On the front of a guitar's head, a pale line is to frame two rows of slanted inlays from outside and close them off at the top. It is let into a dark veneer 1 mm thick that runs from 0.3 to 151 mm above the head's lower edge, and that veneer must remain one piece with webs of at least 0.7 mm. From the middle of that edge, each row is 4 mm wide; its centre starts 8.5 mm out and leans outward by 0.7 degrees. A last pair of inlays, also 4 mm high, lies across at 124 mm. Peg windows of 6.4 mm stand at heights of 27, 53, 79, 105 and 131 mm, and 18.8, 17.4, 17.6, 18 and 18.5 mm to each side. A plaque 24 x 13 mm is centred at 136 mm. The line bears no load, and is scraped level with the veneer. Twelve are needed a year.

Two long rails and one cross bar make the frame, all in a single piece, so nothing has to be lined up when it is glued in. It is laser-cut from 1 mm ivory-coloured acetate sheet, which matches the veneer's thickness.

The line is 1 mm wide. Its rails run parallel to the slanted rows, 3.5 mm outside their centres. With 0.1 mm for glue round every inlay, that leaves a 0.8 mm web of veneer beside the rows. The same lean follows the peg rows, and the web to the nearest peg window is also about 0.8 mm. The cross bar lies at 127.4 mm, between the last slanted pair and the plaque.

The rails stop about 2 mm short of the head's two ends. If they ran out, they would cut the veneer into separate strips. Their ends are round, so the window has no sharp corners there.

CAD program (CadQuery, mm):

```python
"""Outer head line."""

import cadquery as cq

INLAY = 1
ROPE_W = 6
LINE = 1
HEAD_L = 151
HEAD_ROPE_X, HEAD_ROPE_Y, HEAD_ROPE_LEAN = 8.5, 124, 0.7
LINE_SHORT = 2.5  # the head's lines stop short, so that its veneer stays one piece
HEAD_ROPE_EDGE = cq.Location((HEAD_ROPE_X, 0, 0), (0, 0, 1), -HEAD_ROPE_LEAN)


def head_line(side):
    """An ivory line along the outer (1) or inner (-1) edge of the rope, with its cross line."""
    x, y = side * (ROPE_W + LINE) / 2, HEAD_ROPE_Y + side * (ROPE_W + LINE) / 2
    foot, top = LINE_SHORT, HEAD_L - LINE_SHORT if side > 0 else y
    corner = (HEAD_ROPE_EDGE * cq.Location((x, y, 0))).toTuple()[0]
    uprights = (
        cq.Workplane(cq.Plane(HEAD_ROPE_EDGE))
        .center(x, (foot + top) / 2)
        .slot2D(top - foot + LINE, LINE, 90)
        .extrude(thickness / 2, both=True)
        .mirror("YZ", union=True)
    )
    cross = (
        cq.Workplane("XY")
        .center(0, corner[1])
        .rect(2 * corner[0], LINE)
        .extrude(thickness / 2, both=True)
    )
    return uprights.union(cross)


thickness = INLAY

result = head_line(1)
```
